Four distance pieces hold a control plate clear of the cabinet's back wall in a cart; 120 a year.

The control plate is 5 mm thick and weighs about 23 kg with its devices. The wall is 12 mm steel, tapped M8 right through. M8 x 30 cap screws are already chosen, one through each distance piece, and are tightened to about 15 kN. They must not come out of the wall's far side, where other equipment sits.

Taking the wall's face as datum, cable grommets stand 3 mm out of it just behind the plate's top edge, and small studs stick 1 mm out of the plate's back. Leave at least 10 mm between plate and wall. Around each screw a circle of 30 mm is free on both faces. The cart shakes on rough floors.

The screw settles the length. Of its 30 mm, 5 go through the plate. A 15 mm spacer leaves 10 mm in the wall: more than one diameter of thread, and 2 mm short of the far side. The gap also clears the grommets and studs with room to spare.

A 9 mm bore passes the M8 screw easily. With a 20 mm outside diameter and 0.5 mm edge chamfers, each end bears on about 205 mm². At 15 kN that is 73 MPa, so mild steel won't crush and let the screw slacken as the cart shakes. Plastic would creep under that load.

It is turned from bar and zinc plated. Both ends are alike, so it can't go in the wrong way round.

The part in CadQuery (millimetres):

```python
"""Control spacer."""

import cadquery as cq

CONTROL_SPACER = (9, 20, 15)


def plain_ring(bore, d, length, edge=0.5):
    return (
        cq.Workplane("XY")
        .circle(d / 2)
        .circle(bore / 2)
        .extrude(length)
        .faces("<Z or >Z")
        .edges()
        .chamfer(edge)
    )


result = plain_ring(*CONTROL_SPACER)
```
